- Turns a rod's travel into the angle of a magnet over a sensor chip.
- Positions are from the pivot's axis at the rod's level: x along the rod, y toward it, z up.
- Rod: 12 mm across, axis at y = 26. It carries a collar 20 mm across and 9 mm long. The link follows the collar's rear face, which moves from x = -13.4 to 18.4.
- Pivot: a fixed 4 m6 pin, from a flat seat at z = -2 down to -7.6.
- Magnet: 6 mm across, 2.5 thick, magnetised across, centred on the pivot's axis. The sensor board's top is at z = -14.
- Two pegs at x = ±5.8, y = 0, with tops at z = -11.5, can keep the link up.
- A torsion spring, 9.8 mm inside, lies round the pivot and presses the link forward with up to 0.7 N. Its 12 mm leg needs a hold.
- 20,000 a year.

The magnet must sit true to the pivot, so I mould the link round it in PBT-GF30. A lip with a 4.4 mm window holds it from below, and the narrower pivot bore from above. No glue is needed.

The feeler is a round post, 28 mm from the pivot, which rises to z = -6.8. That is under the rod but well onto the collar's face. Over the collar's 31.8 mm the link swings about 69°.

A straight arm would strike the collar's edge at the retracted end. I crank it 4.5 mm backward, 22 mm out, so that it passes behind. The arm is 2.9 mm thick.

The boss round the pivot is 8.8 mm across, inside the spring, and ends 0.15 mm below the seat. The hub, 12.4 mm across, reaches over both pegs with 0.2 mm of play. A small peg on the arm takes the spring's leg. The bore is 0.15 to 0.25 mm loose, and the spring keeps that play to one side.

The model, in CadQuery:

```python
"""Sensor link. A cranked arm, moulded round the magnet. The origin is on the pivot, at the rod's level.

A spring keeps its feeler on the flat face of the inner stop collar, so that neither play nor the rod's roll is read as stroke."""

import math
import cadquery as cq

PIN_D = 4
LINK_TOP, LINK_ARM_TOP, LINK_BOTTOM, LINK_HUB_R, LINK_BOSS_R, LINK_PLAY = -2.15, -8.4, -11.3, 6.2, 4.4, 0.16
LINK_L, LINK_ELBOW, FEELER_R, FEELER_TOP = 28, (-4.5, 22), 2, -6.8
SPRING_WIRE = 0.6
SPRING_R = 5.2
SPRING_LEG = 12
SPRING_HEADING, SPRING_PEG_R, SPRING_PEG_H = 125, 1, 4  # of the leg that lies on the link
MAGNET_D, MAGNET_T, MAGNET_Z, MAGNET_WINDOW_D = 6, 2.5, -10.5, 4.4


def belt(*circles):
    """The outline of a belt laid anticlockwise round circles (u, v, radius); one of negative radius presses it in."""
    runs = []
    for (u0, v0, r0), (u1, v1, r1) in zip(circles, circles[1:] + circles[:1]):
        out = math.atan2(v1 - v0, u1 - u0) - math.acos((r0 - r1) / math.hypot(u1 - u0, v1 - v0))
        runs.append(((u0 + r0 * math.cos(out), v0 + r0 * math.sin(out)), (u1 + r1 * math.cos(out), v1 + r1 * math.sin(out))))
    outline = cq.Workplane("XY", origin=(0, 0, LINK_BOTTOM)).moveTo(*runs[0][0])
    for (_, b), (c, _) in zip(runs, runs[1:] + runs[:1]):
        outline = outline.lineTo(*b).tangentArcPoint(c, relative=False)
    return outline.close()


def polar(radius, degrees, z=0):
    return cq.Vector(radius * math.cos(math.radians(degrees)), radius * math.sin(math.radians(degrees)), z)


peg = polar(SPRING_R + SPRING_WIRE / 2 + SPRING_PEG_R, SPRING_HEADING - 90, LINK_ARM_TOP) + polar(SPRING_LEG - 2, SPRING_HEADING)
arm = (
    belt((0, 0, LINK_HUB_R), (*LINK_ELBOW, FEELER_R))
    .extrude(LINK_ARM_TOP - LINK_BOTTOM)
    .union(belt((*LINK_ELBOW, FEELER_R), (0, LINK_L, FEELER_R)).extrude(LINK_ARM_TOP - LINK_BOTTOM))
    .edges("|Z")
    .edges(cq.selectors.NearestToPointSelector((LINK_ELBOW[0] + FEELER_R, LINK_ELBOW[1], (LINK_ARM_TOP + LINK_BOTTOM) / 2)))
    .fillet(3)
)

boss = cq.Solid.makeCone(LINK_BOSS_R, LINK_BOSS_R - 0.2, LINK_TOP - LINK_ARM_TOP, pnt=cq.Vector(0, 0, LINK_ARM_TOP))
feeler = cq.Solid.makeCone(FEELER_R - 0.01, FEELER_R - 0.04, FEELER_TOP - LINK_ARM_TOP, pnt=cq.Vector(0, LINK_L, LINK_ARM_TOP))
spring_peg = cq.Solid.makeCone(SPRING_PEG_R, SPRING_PEG_R - 0.05, SPRING_PEG_H, pnt=peg)  # for the spring's leg
bore = cq.Solid.makeCone(
    (PIN_D + LINK_PLAY) / 2 - 0.03, (PIN_D + LINK_PLAY) / 2 + 0.05, LINK_TOP - MAGNET_Z, pnt=cq.Vector(0, 0, MAGNET_Z)
)
window = cq.Workplane("XY", origin=(0, 0, LINK_BOTTOM)).circle(MAGNET_WINDOW_D / 2).extrude(MAGNET_Z - LINK_BOTTOM)
magnet = cq.Workplane("XY", origin=(0, 0, MAGNET_Z)).circle(MAGNET_D / 2).extrude(MAGNET_T)

link = (
    arm.union(boss)
    .edges("%CIRCLE")
    .edges(cq.selectors.NearestToPointSelector((0, 0, LINK_ARM_TOP)))
    .fillet(0.6)
    .union(feeler)
    .union(spring_peg)
    .cut(bore)
    .cut(window)
    .cut(magnet)
)

result = link
```
